The control pod of a power wheelchair stands on a flat steel bar under the armrest. This small part goes under the bar and takes the heads of the pod's two screws.

- Bar: 30 mm wide and 8 mm thick, with two 5.5 mm holes 14 mm apart along it. It runs back under the joystick and past the pod's rear edge.
- Pod: plastic base on top of the bar, with M5 threaded inserts 8 mm deep above the holes. The screws are M5×20 with countersunk heads.
- Nothing may stick out below, where sleeves and knees pass.
- Load: a hand rests on the joystick with 100 N, 28 mm behind the middle of the screws.
- Rain. One per chair, 300 a year.

Screw length fixes the thickness. Of 20 mm, the bar takes 8 and the insert 8, so the part is 4 mm thick.

That is also enough for the countersinks. They are 11.2 mm across and 2.85 mm deep, so the heads lie flush and 1.15 mm of straight hole is left. The hand's 100 N goes straight down into the bar, which runs on under the joystick, so it puts no pull on the screws. The plate bears only their tightening, which S355 takes easily under a cone. The plate is laser-cut, then drilled, countersunk and chamfered, and painted. A square lower rim could scratch a knee or catch a sleeve, so that rim has a 0.5 mm chamfer, cut before painting; 0.9 mm of flat is left outside each countersink.

In plan it is 28 × 34 mm with 4 mm corners. The length leaves 1.4 mm outside each countersink, with 2.8 mm between the two. The width stands 2 mm past the bar on both sides.

The model, in build123d:

```python
"""Pod clamp. x runs forward from the armrest's pivot, and z up from the clamp's underside."""

import math
from functools import cache
from build123d import *

POD_SCREWS = (344, 358)
POD_BAR = (225, 392, 30, 8)
CLEAR = {3: 3.4, 4: 4.5, 5: 5.5, 6: 6.6, 8: 9, 10: 11}
TOP = (Align.CENTER, Align.CENTER, Align.MAX)
CUT, FLIP = Mode.SUBTRACT, Rot(180, 0, 0)


def upward(edges):
    face = Face(Wire(edges))
    return face if face.normal_at().Z > 0 else -face


def outline(points):
    """A polygon whose corners are rounded by their third number."""
    corners = []
    for before, here, after in zip([points[-1], *points], points, [*points[1:], points[0]]):
        corner = Vector(*here[:2])
        back, on = (Vector(*before[:2]) - corner).normalized(), (Vector(*after[:2]) - corner).normalized()
        radius, half = (*here, 0)[2], math.radians(back.get_angle(on)) / 2
        reach = radius / math.tan(half)
        crown = corner + (back + on).normalized() * radius * (1 / math.sin(half) - 1) if radius else corner
        corners.append((corner + back * reach, crown, corner + on * reach))
    arcs = [Edge.make_three_point_arc(*c) for c in corners if (c[0] - c[2]).length > 1e-6]
    lines = [Edge.make_line(a[2], b[0]) for a, b in zip(corners, [*corners[1:], corners[0]]) if (a[2] - b[0]).length > 1e-6]
    return upward(arcs + lines)


def oblong(long, wide, radius=0):
    return outline([(x * long / 2, y * wide / 2, radius) for x, y in ((-1, -1), (1, -1), (1, 1), (-1, 1))])


def sunk(places, size, depth):
    """Clearance holes for ISO 10642 screws."""
    with Locations(*places):
        Cylinder(CLEAR[size] / 2, depth, align=TOP, mode=CUT)
        Cone(CLEAR[size] / 2, 1.12 * size, 1.12 * size - CLEAR[size] / 2, align=TOP, mode=CUT)


def on_face(points, z, up=True):
    return [Pos(p[0], p[1], z) * (Pos() if up else FLIP) for p in points]


@cache
def make_pod_clamp():
    with BuildPart() as clamp:
        extrude(Pos(sum(POD_SCREWS) / 2, 0) * oblong(28, POD_BAR[2] + 4, 4), 4)
        chamfer(clamp.edges().group_by(Axis.Z)[0], 0.5)  # sleeves and knees pass below
        sunk(on_face([(u, 0) for u in POD_SCREWS], 0, up=False), 5, 4)
    return clamp.part


result = make_pod_clamp()
```
